This deck carries the electronics in the capsule of a camera aircraft: under 200 g in all. Positions are from the capsule's axis, x forward.

- The finished stack goes in from below, past hooks at 78 mm radius.
- Two wire ducts on the wall, at ±y, are 14 mm wide and reach in to 69.5 mm.
- Two battery trays, 34.4 mm in x and 41.4 mm in y, centred at x = ±55, pass up through the deck and are slid in from the sides.
- M3 pillars above and below clamp the deck at radius 70, at 45° to x. They carry the packs' load past it.
- The power board stands on M3 screws on a 45 mm square.
- Four pillars for a hood stand at radius 58, at 45°, in broaching nuts that need 4.2 mm holes.
- Leads pass up through four 9 mm grommets, one in each quarter.

Fifty a year.

A flat plate with many holes and a light load is quickest routed from sheet. I use 1.5 mm phenolic laminate: it insulates under the power board, and the hood's nuts can broach into it.

- The disc has a radius of 76 mm, so it passes the hooks with 2 mm to spare.
- Notches for the ducts start at 68.5 mm and are 16 mm wide, 1 mm clear all round.
- The tray notches are open to the rim, so the trays slide in from the side. They are 42 mm wide and start at x = 37.5 mm, which leaves 0.3 mm of play.
- Three openings of 32 × 34 mm along the middle save mass. Strips 21.5 mm wide remain beside them, which is enough since the pillars carry the packs.
- The lead holes are at (±44, ±31) mm, between the tray notches and the hood's pillars.
- Inside corners have a radius of at least 3 mm, so a 6 mm cutter does them all.

CAD program (build123d, mm):

```python
"""Mid deck. The battery trays slide into its two notches from the side."""

import math
from build123d import *

DUCT_R = 69.5
DUCT_W = 14
DECK_R, DECK_T = 76, 1.5
PILLAR_R = 70
PILLAR_ANGLES = (45, 135, 225, 315)
PACK_X = 55
TRAY_T = 32
TRAY_W = 39
TRAY_WALL = 1.2
TRAY_PLAY = 0.3
MID_LEAD_X = 44
MID_LEAD_Y = 31
LEAD_HOLE = 9
POWER_SQUARE = 45
DECK_NUT_HOLE = 4.2
HOOD_PILLAR_R = 58
CUT = Mode.SUBTRACT


def polar(radius, angle, z=0):
    return Vector(radius * math.cos(math.radians(angle)), radius * math.sin(math.radians(angle)), z)


def corners(x, y):
    return [(x, y), (-x, y), (-x, -y), (x, -y)]


PILLARS = [tuple(polar(PILLAR_R, a))[:2] for a in PILLAR_ANGLES]
POSTS = corners(POWER_SQUARE / 2, POWER_SQUARE / 2)
HOOD_PILLARS = [tuple(polar(HOOD_PILLAR_R, a))[:2] for a in PILLAR_ANGLES]
MID_LEADS = corners(MID_LEAD_X, MID_LEAD_Y)


def deck_outline(play=1):
    """A disc with a notch for each wire duct."""
    with BuildSketch() as outline:
        Circle(DECK_R)
        with GridLocations(0, 2 * (DUCT_R - play + 10), 1, 2):
            RectangleRounded(DUCT_W + 2 * play, 20, 3, mode=CUT)
    return outline.sketch


outline = deck_outline()
with BuildPart() as deck:
    with BuildSketch():
        add(outline)
        with PolarLocations(PACK_X - TRAY_T / 2 - TRAY_WALL - TRAY_PLAY, 2):
            RectangleRounded(2 * TRAY_T, TRAY_W + 2 * (TRAY_WALL + TRAY_PLAY), 3, align=(Align.MIN, Align.CENTER), mode=CUT)
        with GridLocations(0, 46, 1, 3):
            RectangleRounded(32, 34, 8, mode=CUT)
        with Locations(*MID_LEADS):
            Circle(LEAD_HOLE / 2, mode=CUT)
        with Locations(*PILLARS, *POSTS):
            Circle(1.7, mode=CUT)
        with Locations(*HOOD_PILLARS):
            Circle(DECK_NUT_HOLE / 2, mode=CUT)
    extrude(amount=DECK_T)

result = deck.part
```
